- Carries one 500 mm guide rail of a welding machine's table axis above its base plate, and sets the rail's line.
- Datum: top of the base plate, middle of the rail.
- Rail: 23 mm wide, eight M6 screws at 60 mm pitch, driven from above into the plate.
- Runner blocks put the carriage's underside 40 mm above the rail's base, and hang down to 5.5 mm above that base. The carriage must pass over bearing supports 56 mm high.
- Base plate: two 6 mm dowels at ±180 mm, standing 10 mm proud.
- An upright plate closes each end, held by two M6 screws at ±10 mm, 10 mm up. At the motor end a 6 mm dowel between them locates it.
- Load: under 1.5 kN, shared by two rails.
- Weld spatter and damp; 80 a year.

Height comes first. The carriage has to clear 56 mm, and rail and block give 40 mm, so at least 16 mm is missing. I make the plinth 20 mm high, which leaves 4 mm of clearance.

It is milled from S235 and nickel-plated. A shoulder along one side, 3 mm high, gives the rail a straight edge to lie against and stays 2.5 mm below the runner blocks. Shoulder and dowel seats are cut in one set-up, so the rail's line follows the dowels.

One dowel has a reamed hole. The other has a slot with 0.02 mm of play across and 1 mm each way along the plinth, which takes up the error in their spacing. At ±180 mm both fall midway between rail screws.

The width of 34 mm leaves 4 mm of steel outside the M6 threads in the ends. The motor end also has the reamed hole for its plate's dowel.

The model, in CadQuery:

```python
"""Rail plinth."""

import cadquery as cq

SIDES = (-1, 1)


def pm(half, middle=0):
    """The two values that lie half to each side of the middle."""
    return (middle - half, middle + half)


def row(count, pitch, middle=0):
    return tuple(middle + (k - (count - 1) / 2) * pitch for k in range(count))


PITCH = {3: 0.5, 4: 0.7, 5: 0.8, 6: 1, 8: 1.25, 10: 1.5, 12: 1.75, 16: 2, 20: 1.5}
TAP_DRILL = {3: 2.5, 4: 3.3, 5: 4.2, 6: 5, 8: 6.8, 10: 8.5, 12: 10.2, 16: 14, 20: 18.5}
CLEAR = {3: 3.4, 4: 4.5, 5: 5.5, 6: 6.6, 8: 9, 10: 11, 12: 13.5, 16: 17.5}
LEAD_IN = 0.4
MODULE_L = 500
PLINTH_W, PLINTH_H, PLINTH_SCREWS = 34, 20, pm(10)
DOWEL_D = 6
DOWEL_L = 20
PLINTH_DOWELS = pm(180)
RAIL_W = 23
RAIL_HOLES = row(8, 60)
PIN_SLOT_PLAY, PIN_SLOT_FLOAT = 0.02, 1  # across the slot, and each way along it


def tap(body, x, way, size, depth):
    """Blind threads in an end face, drilled three pitches deeper."""
    points = [(y, 0) for y in PLINTH_SCREWS]
    end = cq.Workplane("YZ", origin=(x, 0, PLINTH_H / 2))
    thread = end.pushPoints(points).circle(size / 2).extrude(way * depth)
    core = end.pushPoints(points).circle(TAP_DRILL[size] / 2).extrude(way * (depth + 3 * PITCH[size]))
    return body.cut(thread).cut(core)


def lead_in(body, x, y, z):
    """A chamfer around the mouth centred on the point."""
    r = DOWEL_D
    mouth = cq.selectors.BoxSelector((x - r, y - r, z - r), (x + r, y + r, z + r))
    return body.edges(mouth).chamfer(LEAD_IN)


plinth = (
    cq.Workplane("YZ")
    .polyline([
        (-PLINTH_W / 2, 0),
        (PLINTH_W / 2, 0),
        (PLINTH_W / 2, PLINTH_H + 3),  # the rail's shoulder
        (RAIL_W / 2, PLINTH_H + 3),
        (RAIL_W / 2, PLINTH_H),
        (-PLINTH_W / 2, PLINTH_H),
    ])
    .close()
    .extrude(MODULE_L / 2, both=True)
)
plinth = plinth.cut(
    cq.Workplane("XY").pushPoints([(x, 0) for x in RAIL_HOLES]).circle(CLEAR[6] / 2).extrude(PLINTH_H)
)
for s in SIDES:
    plinth = tap(plinth, s * MODULE_L / 2, -s, 6, 14)

# A fitting bore with a lead-in.
plinth = plinth.cut(
    cq.Workplane("XY").center(PLINTH_DOWELS[1], 0).circle(DOWEL_D / 2).extrude(PLINTH_H)
)
plinth = lead_in(plinth, PLINTH_DOWELS[1], 0, 0)

# A dowel's slot with a lead-in.
slot_w = DOWEL_D + PIN_SLOT_PLAY
plinth = plinth.cut(
    cq.Workplane("XY")
    .center(PLINTH_DOWELS[0], 0)
    .slot2D(2 * PIN_SLOT_FLOAT + slot_w, slot_w)
    .extrude(PLINTH_H)
)
plinth = lead_in(plinth, PLINTH_DOWELS[0], 0, 0)

plinth = plinth.cut(
    cq.Workplane("YZ", origin=(MODULE_L / 2, 0, PLINTH_H / 2))
    .circle(DOWEL_D / 2)
    .extrude(-(DOWEL_L / 2 + 2))
)
plinth = lead_in(plinth, MODULE_L / 2, 0, PLINTH_H / 2)

result = plinth
```
